- Stands one leg of a conveyor on the steel deck of a mobile robot.
- Datum: deck surface, at the inner face of the leg's web, on the leg's centre line. x points to the robot's middle lengthways, y to its middle sideways.
- Leg: steel channel, 60 wide and 40 deep, open toward x. Its web is flat inside over 40 mm. It ends 17 above the deck, and its lowest web hole, 8.4 in diameter, is at 32.
- The channel's mouth is at x = 38.
- Deck: two tapped M8 holes at x = 52, y = 9 and 27. A straight driver must reach them from above.
- The stand with its four legs is one rigid unit, and must fit its deck holes in spite of small errors.
- Load: 1,200 N down the leg in a hard stop.
- Needed: 100 a year.

The leg's load comes down its web, while the screws must stand outside the channel where a driver reaches them. One 4 mm S235 plate with a single fold does both. Its tongue is 36 wide and 50 high. It lies flat inside the web, overlaps the leg by 33 mm and is welded there. The sole is 74 mm wide and runs out past the channel's mouth.

The web's middle stands 9 mm outside the sole's flat, so the load bends the plate at the foot of the fold, where it is 36 mm wide, with 1,200 x 9 / 96 = 113 MPa. The lower hole leaves 27.6 mm of the tongue just where the leg ends, but there the web's middle is only 3 mm from the tongue's, and the load bends it with 1,200 x 3 / 73.6 = 49 MPa. S235 yields at 235 MPa.

Both screws share one 28 x 10 slot at x = 52. It gives each about 1 mm of play in every direction, for errors of the welded stand, and a 17 mm flanged head covers it. A second, equal slot lies 30 mm nearer the web.

The tongue has two 8.4 mm holes, the upper one in line with the leg's lowest hole. The lower one starts under 5 mm from the bend, so they are drilled after folding.

CAD program (FreeCAD, mm):

```python
"""Right foot, in the robot's coordinates, but with z = 0 on the deck.
The brief's datum is at (378, 240, 0) here, and its x and y point the other way."""

import math
import FreeCAD as App
import Part
from FreeCAD import Vector

DECK_TOP = 305
GRID = 30
STRUT_H = 40
STRUT_T = 2
STRUT_HOLE = 8.4
LEG_X = 360
LEG_Y = 240
LEG_Z = 322
FOOT_T, FOOT_X, FOOT_Y, TONGUE_W, TONGUE_TOP = 4, 305, 184, 36, 355
FOOT_SLOT = (28, 10)
FOOT_SLOT_X = (326, 356)
FOOT_SLOT_Y = 222
X, Y, Z = Vector(1, 0, 0), Vector(0, 1, 0), Vector(0, 0, 1)


def outline(points):
    """A flat outline through its corners."""
    return Part.Face(Part.makePolygon(points + points[:1]))


def bent(start, end, top, t, radius, y):
    """The section at y of a strip t thick, flat from start to end, then up to top, with one inside radius."""
    outer = radius + t
    cx, cz = end - outer, outer
    c = math.sqrt(0.5)
    a = Vector(start, y, 0)
    b = Vector(cx, y, 0)
    b_mid = Vector(cx + outer * c, y, cz - outer * c)
    d = Vector(end, y, cz)
    e = Vector(end, y, top)
    f = Vector(end - t, y, top)
    g = Vector(end - t, y, cz)
    g_mid = Vector(cx + radius * c, y, cz - radius * c)
    h = Vector(cx, y, t)
    i = Vector(start, y, t)
    return Part.Face(Part.Wire([
        Part.LineSegment(a, b).toShape(),
        Part.Arc(b, b_mid, d).toShape(),
        Part.LineSegment(d, e).toShape(),
        Part.LineSegment(e, f).toShape(),
        Part.LineSegment(f, g).toShape(),
        Part.Arc(g, g_mid, h).toShape(),
        Part.LineSegment(h, i).toShape(),
        Part.LineSegment(i, a).toShape(),
    ]))


def slot(u, v, length, width):
    """A flat slot along y, centred on (u, v), with its overall length."""
    r, s = width / 2, (length - width) / 2
    a, b = Vector(u + r, v - s, 0), Vector(u + r, v + s, 0)
    c, d = Vector(u - r, v + s, 0), Vector(u - r, v - s, 0)
    return Part.Face(Part.Wire([
        Part.LineSegment(a, b).toShape(),
        Part.Arc(b, Vector(u, v + s + r, 0), c).toShape(),
        Part.LineSegment(c, d).toShape(),
        Part.Arc(d, Vector(u, v - s - r, 0), a).toShape(),
    ]))


hand = 1

x, edge = LEG_X + STRUT_H / 2 - STRUT_T - FOOT_T / 2, LEG_Y + TONGUE_W / 2
strip = bent(FOOT_X, x + FOOT_T / 2, TONGUE_TOP - DECK_TOP, FOOT_T, FOOT_T, hand * LEG_Y - TONGUE_W / 2).extrude(Y * TONGUE_W)
base = outline([Vector(u, hand * v, 0) for u, v in ((FOOT_X, FOOT_Y), (x - 2 * FOOT_T, FOOT_Y), (x - 2 * FOOT_T, edge), (FOOT_X, edge))]).extrude(Z * FOOT_T)
plate = strip.fuse(base).removeSplitter()

for u in FOOT_SLOT_X:
    plate = plate.cut(slot(u, hand * FOOT_SLOT_Y, *FOOT_SLOT).extrude(Z * FOOT_T))
for k in (0, 1):
    at = Vector(x - FOOT_T, hand * LEG_Y, LEG_Z - DECK_TOP + k * GRID / 2)
    plate = plate.cut(Part.makeCylinder(STRUT_HOLE / 2, 2 * FOOT_T, at, X))

result = plate.removeSplitter()
Part.show(result)
```
